This plate closes the rear of a drone helicopter's body, carries the tail boom, and lets the exhaust out. 24 a year, in salt air.

Datum: the silencer's centre on the body's centre plane; positions are (across, up the plate) in mm.

- Rim: flush with the body's 0.8 mm aluminium skin and joined to it permanently.
- Frame: two 30 mm box tubes end on the front face at (±150, 91), two 25 mm tubes at (±150, 335).
- Silencer, in front: two 56 mm outlets at (±50, 0); four M6 threads at (±112, ±50).
- Boom, behind: M5 nuts at (±55, 96), (±176, 153), (±222, 214), (±254, 298), (±250, 393), (±226, 460), (±140, 473) and (±48, 480), screwed from the front.
- Three thin cables pass into the boom near (0, 288).
- Boom moment: 300 N m in a 3 g landing.

Everything that meets this part meets it in one plane, so it can be a flat sheet with no bends: 5052-H32, cut by laser, which welds to both skin and frame and stands salt air. At 3 mm it is thick enough to weld to the frame tubes.

The outline follows the outer skin, so the shells' edges butt against it and one weld closes the joint. The boom takes sixteen 5.5 mm holes; the upper ones lie close to that rim, where the skin stiffens the sheet. The lowest and highest pairs are 384 mm apart, so 300 N m pulls with about 780 N, shared by several screws.

A single opening of 200 x 90 mm takes both exhaust outlets and leaves air round them. Four 6.6 mm holes hold the silencer. The cables need little room, but a window of 220 x 300 mm between the upper tubes also saves half a kilogram and lets a hand into the boom. Its corners have a 20 mm radius against cracking.

The model, in CadQuery:

```python
"""Transom. The origin lies on its front face, 152 mm below the silencer's centre; y points up the plate, z aft."""

import math
import cadquery as cq

CLEAR = {3: 3.4, 4: 4.5, 5: 5.5, 6: 6.6, 8: 9, 10: 11}  # ISO 273, medium
BODY = (
    (-1750, 936, 935, 7, 934, 9, 924, 8, 921, 5, 917, 916),
    (-1750, 978, 975, 44, 968, 51, 910, 44, 896, 25, 884, 880),
    (-1650, 1038, 1032, 161, 1018, 176, 888, 152, 844, 94, 774, 766),
    (-1400, 1126, 1116, 268, 1096, 292, 925, 250, 830, 180, 644, 634),
    (-1100, 1186, 1176, 352, 1154, 370, 975, 306, 868, 222, 592, 580),
    (-800, 1228, 1217, 414, 1196, 428, 1018, 345, 897, 235, 561, 544),
    (-520, 1290, 1273, 453, 1243, 466, 1049, 393, 911, 238, 551, 524),
    (-250, 1418, 1348, 471, 1280, 487, 1071, 426, 922, 242, 554, 521),
    (0, 1452, 1391, 472, 1304, 487, 1086, 430, 933, 246, 564, 531),
    (280, 1432, 1395, 455, 1328, 476, 1096, 405, 945, 238, 587, 551),
    (560, 1400, 1382, 414, 1344, 440, 1106, 362, 963, 213, 630, 579),
    (840, 1384, 1372, 360, 1346, 384, 1116, 311, 979, 175, 692, 631),
    (1080, 1377, 1367, 303, 1346, 316, 1124, 246, 996, 130, 764, 714),
    (1340, 1370, 1362, 240, 1345, 246, 1136, 188, 1012, 86, 850, 820),
)
TRANSOM_FOOT, TRANSOM_LEAN, TRANSOM_T = (1060, 0, 757), 20, 3
EXHAUST_V, EXHAUST_OPENING = 152, (200, 90)
BOOM_BOLTS = ((55, 248), (176, 305), (222, 366), (254, 450), (250, 545), (226, 612), (140, 625), (48, 632))  # across and up the transom, close to the boom's skin
TRANSOM_WINDOW = (220, 300)
TAIL_CABLE_V = 440
SILENCER_SCREWS = (112, 50)


def blend(values, steps):
    """Points at even steps along the uniform cubic B-spline over these control points."""
    points = []
    for i in range((len(values) - 3) * steps + 1):
        k = min(i // steps, len(values) - 4)
        f = i / steps - k
        weights = ((1 - f) ** 3, 3 * f**3 - 6 * f * f + 4, 1 + 3 * (f + f * f - f**3), f**3)
        points.append([sum(c * w for c, w in zip(column, weights)) / 6 for column in zip(*values[k : k + 4])])
    return points


def rib(row):
    """Control points of a row's starboard half, from the crown to the keel."""
    x, crown, roof_z, *corners, keel_z = row
    shoulder, waist, flank, bilge = (cq.Vector(x, *corners[k : k + 2]) for k in (0, 2, 4, 6))
    ridge, roof = cq.Vector(x, 0.3 * shoulder.y, crown - 0.12 * (crown - roof_z)), cq.Vector(x, 0.62 * shoulder.y, roof_z)
    belly = cq.Vector(x, 0.6 * bilge.y, keel_z + 0.4 * (bilge.z - keel_z))
    return [cq.Vector(p).toTuple() for p in ((x, -ridge.y, ridge.z), (x, 0, crown), ridge, roof, shoulder + (roof - shoulder) * 0.4, shoulder, shoulder + (waist - shoulder) * 0.35,
                                             waist, flank, bilge + (flank - bilge) * 0.35, bilge, belly, (x, 0, keel_z), (x, -belly.y, belly.z))]


def hull(rows):
    """The faired solid over these rows."""
    beyond = lambda a, b: [2 * p - q for p, q in zip(a, b)]
    lines = [[beyond(c[0], c[1]), *c, beyond(c[-1], c[-2])] for c in zip(*map(rib, rows))]
    grid = [[cq.Vector(*p) for p in blend(section, 5)] for section in zip(*(blend(line, 5) for line in lines))]
    starboard = cq.Face.makeSplineApprox(grid, tol=0.015, minDeg=3, maxDeg=3)
    sides = [starboard, starboard.mirror("XZ")]
    ends = [
        cq.Face.makeFromWires(cq.Wire.assembleEdges([end(side.Edges(), key=lambda e: e.Center().x) for side in sides]))
        for end in (min, max)
    ]
    return cq.Solid.makeSolid(cq.Shell.makeShell(sides + ends))


TRANSOM = cq.Plane(
    origin=TRANSOM_FOOT,
    xDir=(0, 1, 0),
    normal=(math.cos(math.radians(TRANSOM_LEAN)), 0, -math.sin(math.radians(TRANSOM_LEAN))),
)


def hull_section(rows):
    """Where a hull meets the transom's plane; in the transom's own frame."""
    cut = cq.Face.makePlane(2000, 2000, TRANSOM.origin, TRANSOM.zDir).intersect(hull(rows))
    return max(cut.Faces(), key=lambda f: f.Area()).moved(TRANSOM.location.inverse)


def window(v, size, radius):
    return cq.Workplane(origin=(0, v, 0)).rect(*size).extrude(TRANSOM_T).edges("|Z").fillet(radius)


BOOM_BOLT_AT = [(side * u, v) for u, v in BOOM_BOLTS for side in (-1, 1)]

silencer_holes = (
    cq.Workplane(origin=(0, EXHAUST_V, 0))
    .rarray(2 * SILENCER_SCREWS[0], 2 * SILENCER_SCREWS[1], 2, 2)
    .circle(CLEAR[6] / 2)
    .extrude(TRANSOM_T)
)
boom_holes = cq.Workplane().pushPoints(BOOM_BOLT_AT).circle(CLEAR[5] / 2).extrude(TRANSOM_T)

transom = (
    cq.Workplane(obj=cq.Solid.extrudeLinear(hull_section(BODY), cq.Vector(0, 0, TRANSOM_T)))
    .cut(window(EXHAUST_V, EXHAUST_OPENING, 30))
    .cut(window(TAIL_CABLE_V, TRANSOM_WINDOW, 20))
    .cut(silencer_holes)
    .cut(boom_holes)
)

result = transom
```
